This plate closes the bottom of a 32 x 32 mm piezo lift stage for vacuum. Datum: centre of its underside, z up. The frame's M1.6 threads are at (±8, ±13.4), above a 0.2 mm spring sheet at z 3.3, whose leaves dip 0.12 mm inside x ±10.5. Two 2 mm dowels at (13, -7) and (-13, 7) reach down to z 1. The drive's foot, 3.6 x 6 mm with a central M2 thread, stands at z 1.9; its 28.4 x 6 mm body hangs as low as z 2.37 and dips 0.06. A moving bar, 5 x 25 mm with a middle 7.8 x 10.2 mm, has its underside at z 2.3 and must land after 0.12 mm. Its screw heads, 3 mm across and 1.6 high, hang at (0, ±9.5) and are tightened from below. Pushes reach 50 N. Customer screws, M1.6, pass on a 24 mm square. Underside flat within 15 µm; the plate must pry off for service. 500 a year.

The plate is milled from aluminium 7075 in two set-ups and lapped on both faces, which gives the flat underside and a true seam.

The pocket floor lies at 2.3 - 0.12 = 2.18 mm, so the floor itself is the stop. A deeper seat, 8 x 6.05 mm at z 1.9, takes the drive's foot with 0.05 mm of play and keeps it square. A countersunk M2 screw holds the foot and leaves 0.65 mm of metal under its cone.

Counterbores leave 0.9 mm under the frame screws' heads, which end 0.8 mm inside the plate. Holes of 3.6 mm let the moving heads dip and a key reach them.

Once the plate is bolted down, its recesses would trap air. Grooves 1.5 mm wide and 0.3 mm deep lead it to the two open holes. Two notches 0.4 mm deep at the front seam take a blade.

The model, in FreeCAD:

```python
"""Base plate."""

import math

import FreeCAD as App
import Part
from FreeCAD import Vector

SIDE = 32
CORNER_R = 0.6
EDGE = 0.2
BASE_T = 3.3
BODY_SCREWS, MOUNT_HOLES = (16, 26.8), (24, 24)  # pitches; the outer four run through, for the user's M1.6 x 16 cap screws
NOTCH_PITCH, NOTCH_W, NOTCH_L, NOTCH_DEPTH = 27, 1.5, 2.5, 0.4  # for prying the base off
ROOM, ROOM_W, BAY_W, WING_X, WING_W, ROOM_R = 29.4, 21, 11, 10.5, 6.8, 1.6  # cross-shaped room inside
DOWELS = [(13, -7), (-13, 7)]
DOWEL_SLIP = 2.03
REAM_BASE = 2.6
VENT_W, VENT_DEPTH = 1.5, 0.3  # grooves that lead the air of covered recesses to the room
CLEAR = 1.8
CBORE_D = 3.3
SEAT_T = 0.9  # metal under a sunk head
FOOT_CLEAR = 2.2
FOOT_SINK_D = 4.7
LEG_PITCH = 19
STOP_DOWN = 0.12
AMP_W = 6
FOOT_Z, SEAT_W, FOOT_SEAT_L = 1.9, AMP_W + 0.05, 8
CLAMP_T = 1
ACCESS_D = 3.6
FLOOR_Z = BASE_T - CLAMP_T - STOP_DOWN


def corners(pitch):
    return [(sx * pitch[0] / 2, sy * pitch[1] / 2) for sx, sy in ((-1, -1), (1, -1), (1, 1), (-1, 1))]


LEGS = [(0, -LEG_PITCH / 2), (0, LEG_PITCH / 2)]
BASE_VENTS = [LEGS, *[((x, y), LEGS[y > 0]) for x, y in corners(BODY_SCREWS) + DOWELS]]


def rounded_box(width, depth, radius, z=0):
    """A block of the base's thickness, centred on the z axis, with rounded upright edges."""
    box = Part.makeBox(width, depth, BASE_T, Vector(-width / 2, -depth / 2, z))
    return box.makeFillet(radius, [e for e in box.Edges if e.BoundBox.ZLength > BASE_T / 2])


def room():
    """The room for the moving parts, with bays for the legs and wings for the amplifier."""
    return [
        rounded_box(width, depth, ROOM_R, FLOOR_Z)
        for width, depth in ((2 * WING_X, ROOM_W), (BAY_W, ROOM), (ROOM, WING_W))
    ]


def notch(x, y):
    z = BASE_T - NOTCH_DEPTH
    shoulder = y + NOTCH_L - NOTCH_W / 2
    points = [
        Vector(x - NOTCH_W / 2, shoulder, z),
        Vector(x - NOTCH_W / 2, y - NOTCH_L, z),
        Vector(x + NOTCH_W / 2, y - NOTCH_L, z),
        Vector(x + NOTCH_W / 2, shoulder, z),
    ]
    end = Part.Arc(points[3], Vector(x, y + NOTCH_L, z), points[0]).toShape()
    outline = Part.Wire(Part.makePolygon(points).Edges + [end])
    return Part.Face(outline).extrude(Vector(0, 0, BASE_T))


def vent(start, end):
    """A groove between the centres of two holes."""
    dx, dy = end[0] - start[0], end[1] - start[1]
    groove = Part.makeBox(math.hypot(dx, dy), VENT_W, VENT_DEPTH, Vector(0, -VENT_W / 2, 0))
    groove.rotate(Vector(0, 0, 0), Vector(0, 0, 1), math.degrees(math.atan2(dy, dx)))
    groove.translate(Vector(start[0], start[1], 0))
    return groove


def hole(diameter, x, y):
    return Part.makeCylinder(diameter / 2, 3 * BASE_T, Vector(x, y, -BASE_T))


base = rounded_box(SIDE, SIDE, CORNER_R)
base = base.makeChamfer(EDGE, [e for e in base.Edges if e.CenterOfMass.z < 0.001])

cuts = room()
cuts.append(rounded_box(FOOT_SEAT_L, SEAT_W, ROOM_R, FOOT_Z))
cuts += [notch(x, y) for x, y in corners((NOTCH_PITCH, SIDE))[:2]]
cuts += [vent(start, end) for start, end in BASE_VENTS]
for x, y in DOWELS:
    cuts.append(hole(CLEAR, x, y))
    cuts.append(Part.makeCylinder(DOWEL_SLIP / 2, REAM_BASE, Vector(x, y, BASE_T - REAM_BASE)))
cuts.append(hole(FOOT_CLEAR, 0, 0))
cuts.append(Part.makeCone(FOOT_SINK_D / 2, FOOT_CLEAR / 2, (FOOT_SINK_D - FOOT_CLEAR) / 2))
for x, y in corners(BODY_SCREWS):
    cuts.append(hole(CLEAR, x, y))
    cuts.append(Part.makeCylinder(CBORE_D / 2, BASE_T - SEAT_T, Vector(x, y, 0)))
cuts += [hole(CLEAR, x, y) for x, y in corners(MOUNT_HOLES)]
cuts += [hole(ACCESS_D, x, y) for x, y in LEGS]

for tool in cuts:
    base = base.cut(tool)

result = base.removeSplitter()
Part.show(result)
```
